This is the fixed foot of a 140 kg robot arm, 600 a year, in a dusty plant. From the centre of its underside, x forward and z up, it is held by eight M20 screws at (±275, ±212) and (±212, ±275). On top it carries the slewing reducer's 380 mm carrier at z = 196, by nine M16 screws on a 276 mm circle, in threes 30 degrees apart. Cables enter through a 452 mm wide connector panel at x = -480, lie coiled inside and rise in a tube of 72 mm bore on the axis, whose flange stands on the same face as the carrier, with an 82 mm pilot and four M6 screws on a 104 mm circle. A stop pawl, with end radii of 28 and 14 mm set 120 mm apart, pivots at x = -384, z = 214 on a 20 mm shoulder screw, and the foot must stop it 25 degrees to either side; a peg on the arm sweeps past at 274 mm radius, down to z = 229. The arm applies 9.8 kN m about the axis and tilts the foot with 24 kN m. The reducer's grease goes in from below, through a port in the foot, and must not reach the cables.

The part is a hollow box with thick bolting places, which suits cast iron in a sand mould; 600 a year doesn't call for a permanent one. One core forms the cable room and the connector box, within walls of about 16 mm.

Under the tilting moment the worst M20 screw takes 24,000,000 x 347 / 482,000 = 17 kN. The four feet are therefore about 54 mm thick under the screws, in open corner pockets that a wrench can reach. Underneath, only four separate soles are milled, so the foot can't rock on a high middle.

The reducer sits in a recess 6 mm deep. At 9.8 kN m each M16 screw carries 9,800 / (9 x 0.138) = 7.9 kN in shear. The tilting moment pulls the worst of them with up to 24,000 / (4.5 x 0.138) = 39 kN, so they are of class 12.9, with a proof load of about 152 kN. The deck there is 40 mm thick, and the blind holes leave nearly 4 mm of iron below their points, so no grease gets through them. Two openings do pass through the deck under the reducer: the tube's flange, set on sealant, closes the one on the axis, and an M10x1 plug must close the grease port.

The connector box stops at z = 225, below the sweeping peg. Side openings give access to the cables.

CAD program (CadQuery, mm):

```python
"""Base."""

import math
import cadquery as cq

STOCK, DRAFT, LEAD = 3, 1.2, 0.8  # machining stock and draft of castings, lead-in of seats
SLIP, WIDE_SLIP = 0.04, 0.15  # play of a pilot, and of a large one in a milled seat
REDUCER_EASE = WIDE_SLIP - SLIP
PITCH = {6: 1, 8: 1.25, 10: 1.5, 16: 2}
SLOPE = math.tan(math.radians(DRAFT))


def polar(r, angle):
    return r * math.cos(math.radians(angle)), r * math.sin(math.radians(angle))


def level(z):
    return cq.Plane((0, 0, z), (1, 0, 0), (0, 0, 1))


def turned(points):
    """A body of revolution through corners (r, z) about z."""
    return cq.Workplane("XZ").polyline(points).close().revolve(360, (0, 0, 0), (0, 1, 0))


def boss(d, z0, z1, edge=3):
    """A drafted round boss that narrows from z0 to its rounded top at z1."""
    return (
        cq.Workplane("XY", origin=(0, 0, z0))
        .circle(d / 2 + (z1 - z0) * SLOPE)
        .extrude(z1 - z0, taper=DRAFT)
        .faces(">Z").edges().fillet(edge)
    )


def block(x0, x1, y0, y1, z0, z1, r, draft=0):
    """A block with rounded corners, drawn from z0 up or down to z1, where its draft makes it narrower."""
    plane = cq.Plane(((x0 + x1) / 2, (y0 + y1) / 2, z0), (1, 0, 0), (0, 0, 1 if z1 > z0 else -1))
    section = cq.Sketch().rect(x1 - x0, y1 - y0).vertices().fillet(r)
    return cq.Workplane(plane).placeSketch(section).extrude(abs(z1 - z0), taper=draft)


def tapped(plane, points, size, thread, pitch=0, depth=0):
    """What drill and tap take out, down from the plane."""
    pitch = pitch or PITCH[size]
    depth = depth or thread + 3 * pitch
    d = round(size - pitch + 0.01, 1)
    tool = turned([(0, -depth - 0.3 * d), (d / 2, -depth), (d / 2, -thread), (size / 2, -thread), (size / 2, 0), (0, 0)]).val()
    return cq.Workplane(plane).pushPoints(points).eachpoint(lambda place: tool.moved(place), True)


def round_cut(points, d, z0, z1):
    return cq.Workplane("XY", origin=(0, 0, z0)).pushPoints(points).circle(d / 2).extrude(z1 - z0)


def seat(d, z, mouth):
    """A round seat with its floor at z and a lead-in at the height mouth."""
    r = d / 2
    return turned([(0, z), (r, z), (r, z + mouth - LEAD), (r + LEAD + 0.5, z + mouth + 0.5), (0, z + mouth + 0.5)])


REDUCER_CARRIER, REDUCER_POSTS = 380, 138
POST_ANGLES = [a + b for a in (0, 120, 240) for b in (30, 60, 90)]

FOOT_BOLTS = [(i * a, j * b) for i in (-1, 1) for j in (-1, 1) for a, b in ((275, 212), (212, 275))]
SOLES = 245
BASE_HALF, BASE_SOLE, BASE_FOOT, BASE_H, BASE_SEAT, BASE_WALL, POCKET = 305, 16, 56, 178, 196, 16, 180
PANEL_X, PANEL_HALF, PANEL_H, PANEL_NOTCH = -480, 228, 225, (80, 186)
EYE = 268
EYES = [(i * EYE, j * EYE) for i in (-1, 1) for j in (-1, 1)]
COVER_SCREWS = (192, 128)
PANEL_SCREWS = [(s * u, v) for s in (-1, 1) for u, v in ((208, 30), (208, 210), (104, 210), (70, 30))]
GUARD_SCREWS = (52, (45, 135, 225, 315))
FLOOR_SCREWS = [(i * a, j * b) for i in (-1, 1) for j in (-1, 1) for a, b in ((295, 130), (130, 295))]
PAWL_X = -384
PAWL_Z = 214
PAWL_L = 120
PAWL_R = (28, 14)
PAWL_SWING = 25
PAWL_SINK = 14
GUARD_PILOT = (82, 4)


def pawl_flank(swing):
    """The ends of the pawl's left flank, from its pivot."""
    normal = swing + math.degrees(math.acos((PAWL_R[0] - PAWL_R[1]) / PAWL_L))
    return cq.Vector(*polar(PAWL_R[0], normal)), cq.Vector(*polar(PAWL_L, swing)) + cq.Vector(*polar(PAWL_R[1], normal))


def pawl_bed():
    """Fills the front of the notch, but for the fan in which the pawl swings."""
    root, nose = (p + cq.Vector(0, 0.3, 0) for p in pawl_flank(PAWL_SWING))  # with room for the draft
    start = root - (nose - root) * 0.25
    x0, x1, y1 = start.x, nose.x, nose.y
    bend = root.y + 14 * (y1 - start.y) / (x1 - x0)
    half = [(x1, y1), (root.x + 14, bend), (root.x + 6, 36), (x0, 36)]
    points = half + [(x, -y) for x, y in half[::-1]]
    rim = cq.Wire.makePolygon([cq.Vector(x, y, 12) for x, y in points], close=True)
    rim = rim.fillet2D(6, [v for v in rim.Vertices() if abs(v.X - root.x - 6) < 1e-3])
    floor = rim.offset2D(-14 * SLOPE, "intersection")[0].moved(cq.Location(cq.Vector(0, 0, -14)))
    fan = cq.Workplane(obj=cq.Solid.makeLoft([rim, floor]))
    z0 = PANEL_NOTCH[1] - PAWL_Z - 6
    return (
        cq.Workplane("XY", origin=(13.5, 0, z0))
        .rect(87, 2 * PANEL_NOTCH[0] + 20)
        .extrude(PANEL_H - PAWL_Z - z0, taper=DRAFT)
        .cut(fan)
        .union(boss(42, -4, STOCK, 1))
        .translate((PAWL_X, 0, PAWL_Z))
    )


def base_outside():
    body = block(-BASE_HALF, BASE_HALF, -BASE_HALF, BASE_HALF, BASE_SOLE, BASE_H, 30, DRAFT).faces(">Z").edges().fillet(6)
    pocket = block(POCKET - 3, 400, POCKET - 3, 400, BASE_H + 5, BASE_FOOT, 26, DRAFT).faces("<Z").edges().fillet(10)
    foot = block(188, 302, 188, 302, BASE_SOLE, -STOCK, 28, DRAFT)
    for turn in (0, 90, 180, 270):  # bolt pockets over the four feet
        body = body.cut(pocket.rotate((0, 0, 0), (0, 0, 1), turn))
        body = body.union(foot.rotate((0, 0, 0), (0, 0, 1), turn))
    body = body.union(boss(410, BASE_H - 5, BASE_SEAT + 6 + STOCK, 2))

    neck = (
        cq.Workplane("XY", origin=(-315, 0, BASE_SOLE))
        .rect(50, 330)
        .extrude(BASE_H - 8 - BASE_SOLE, taper=DRAFT)
        .edges(">Z and |X").fillet(6)
    )
    body = body.union(neck)

    # connector box
    connector_box = block(PANEL_X - 20, -322, -PANEL_HALF - 2, PANEL_HALF + 2, BASE_SOLE, PANEL_H, 12, DRAFT).faces(">Z").edges().fillet(6)
    body = body.union(connector_box)
    body = body.cut(cq.Workplane("XY", origin=(PANEL_X - 25, 0, 150)).box(50, 600, 300))
    u, v = PANEL_NOTCH
    notch = (
        cq.Workplane("YZ", origin=(PANEL_X - 5, 0, 0))
        .polyline([(u - 8, v), (u + 4, PANEL_H + 10), (-u - 4, PANEL_H + 10), (8 - u, v)]).close()
        .extrude(-310 - (PANEL_X - 5))
        .edges("|X").edges("<Z").fillet(10)
    )
    body = body.cut(notch).union(pawl_bed())
    body = body.union(block(-398, -352, -PANEL_HALF - 4, -200, BASE_SOLE, 172, 3))

    # pads for the covers of the side openings, and lugs for optional stops that limit the arm's slewing
    pad = block(-116, 116, 285, BASE_HALF + 1, BASE_SOLE, BASE_H - 1, 3)
    lug = block(5, 105, 214, 244, BASE_H - 5, 226, 6, DRAFT).faces(">Z").edges().fillet(4)
    for part in (pad, lug):
        body = body.union(part).union(part.mirror("XZ"))
    return body


def base_room():
    """The bodies that hollow out the casting."""
    reach, arm = BASE_HALF - BASE_WALL - 3, POCKET - BASE_WALL - 4
    height = BASE_H - 22 + 30
    cross = (
        cq.Workplane("XY", origin=(0, 0, -30)).rect(2 * reach, 2 * arm).extrude(height)
        .union(cq.Workplane("XY", origin=(0, 0, -30)).rect(2 * arm, 2 * reach).extrude(height))
        .edges("|Z").edges(cq.selectors.BoxSelector((-arm - 5, -arm - 5, -50), (arm + 5, arm + 5, 200))).fillet(40)
        .edges("|Z and (>X or <X or >Y or <Y)").fillet(20)
        .faces(">Z").edges().fillet(8)
    )
    throat = (
        turned([(0, 100), (62, 100), (62, 150), (38, 162), (38, 240), (0, 240)])
        .edges(cq.selectors.BoxSelector((-1, -1, 161), (1, 1, 163))).fillet(20)
    )
    well = round_cut([(0, 0)], REDUCER_CARRIER - 2 * STOCK, BASE_SEAT + STOCK, 240)
    side_opening = cq.Workplane("XY", origin=(0, 0, 97)).box(160, 2 * BASE_HALF + 40, 98).edges("|Y").fillet(20)
    passage = cq.Workplane("XY", origin=(-325, 0, 96)).box(150, 280, 108).edges("|X").fillet(15)
    w = PANEL_HALF - 15
    half = [(w, BASE_SOLE + 26), (w, 196), (120, 196), (100, 170)]
    connector_room = (
        cq.Workplane("YZ", origin=(PANEL_X - 20, 0, 0))
        .polyline(half + [(-y, z) for y, z in half[::-1]]).close()
        .extrude(-338 - (PANEL_X - 20))
        .edges("|X").edges(cq.selectors.BoxSelector((-600, -130, 160), (-300, 130, 200))).fillet(8)
        .edges("|X and (>Y or <Y)").fillet(12)
        .faces(">X").edges().fillet(6)
    )
    return [cross, throat, well, side_opening, passage, connector_room]


body = base_outside()
for room in base_room():
    body = body.cut(room)

# seats
soles = [(i * SOLES, j * SOLES) for i in (-1, 1) for j in (-1, 1)]
body = (
    body.cut(round_cut(soles, 180, -STOCK - 0.5, 0))
    .cut(round_cut([(0, 0)], 420, BASE_SEAT + 6, BASE_SEAT + 6 + STOCK + 0.5))
    .cut(seat(REDUCER_CARRIER + REDUCER_EASE, BASE_SEAT, 6))
    .cut(seat(GUARD_PILOT[0], BASE_SEAT - GUARD_PILOT[1] - 1, GUARD_PILOT[1] + 1))
    .cut(round_cut([(PAWL_X, 0)], 52, PAWL_Z, PAWL_Z + STOCK + 0.5))
)

# Through holes, outside the grease rooms, by which a casting is bolted to the mill's table
body = body.cut(round_cut([(255, 0), (-110, 262), (-110, -262)], 8, BASE_H - 26, BASE_H))

# feet and lifting eyes
body = (
    body.cut(round_cut(FOOT_BOLTS, 40, BASE_FOOT - 2, BASE_FOOT + 1))
    .cut(round_cut(FOOT_BOLTS, 24, -6, BASE_FOOT - 2))
    .cut(round_cut(EYES, 38, BASE_FOOT - 2, BASE_FOOT + 1))
    .cut(tapped(level(BASE_FOOT - 2), EYES, 16, 31))
)

# reducer and guard
body = (
    body.cut(tapped(level(BASE_SEAT), [polar(REDUCER_POSTS, a) for a in POST_ANGLES], 16, 26))
    .cut(tapped(level(BASE_SEAT), [polar(GUARD_SCREWS[0], a) for a in GUARD_SCREWS[1]], 6, 13))
)

# covers of the side openings, and side holes
for s in (-1, 1):
    cover_plane = cq.Plane((0, s * (BASE_HALF + 1), 97), (-s, 0, 0), (0, s, 0))
    side_plane = cq.Plane((140, s * BASE_HALF, 0), (-s, 0, 0), (0, s, 0))
    corners = [(i * COVER_SCREWS[0] / 2, j * COVER_SCREWS[1] / 2) for i in (-1, 1) for j in (-1, 1)]
    body = body.cut(tapped(cover_plane, corners, 8, 23))
    body = body.cut(tapped(side_plane, [(0, 92), (0, 140)], 8, 22))

# floor, panel, earth and post
body = (
    body.cut(tapped(cq.Plane((0, 0, BASE_SOLE), (1, 0, 0), (0, 0, -1)), FLOOR_SCREWS, 6, 12))
    .cut(tapped(cq.Plane((PANEL_X, 0, 0), (0, -1, 0), (-1, 0, 0)), PANEL_SCREWS, 8, 17))
    .cut(tapped(cq.Plane((-375, -PANEL_HALF - 4, 0), (1, 0, 0), (0, -1, 0)), [(0, 58), (0, 92), (0, 153)], 8, 22))
    .cut(tapped(level(BASE_SOLE + 26), [(-305, -31)], 8, 15))
)

# pawl
body = (
    body.cut(round_cut([(PAWL_X, 0)], 20, PAWL_Z - PAWL_SINK, PAWL_Z))
    .cut(tapped(level(PAWL_Z - PAWL_SINK), [(PAWL_X, 0)], 16, 35))
)

# the reducer's grease goes in here, through the side opening toward -y, and rises into the reducer; a plug then closes the port
grease_plane = cq.Plane((0, -62, BASE_H - 23), (1, 0, 0), (0, 0, -1))
body = body.cut(tapped(grease_plane, [(0, 0)], 10, 12, 1, 44))

result = body
```
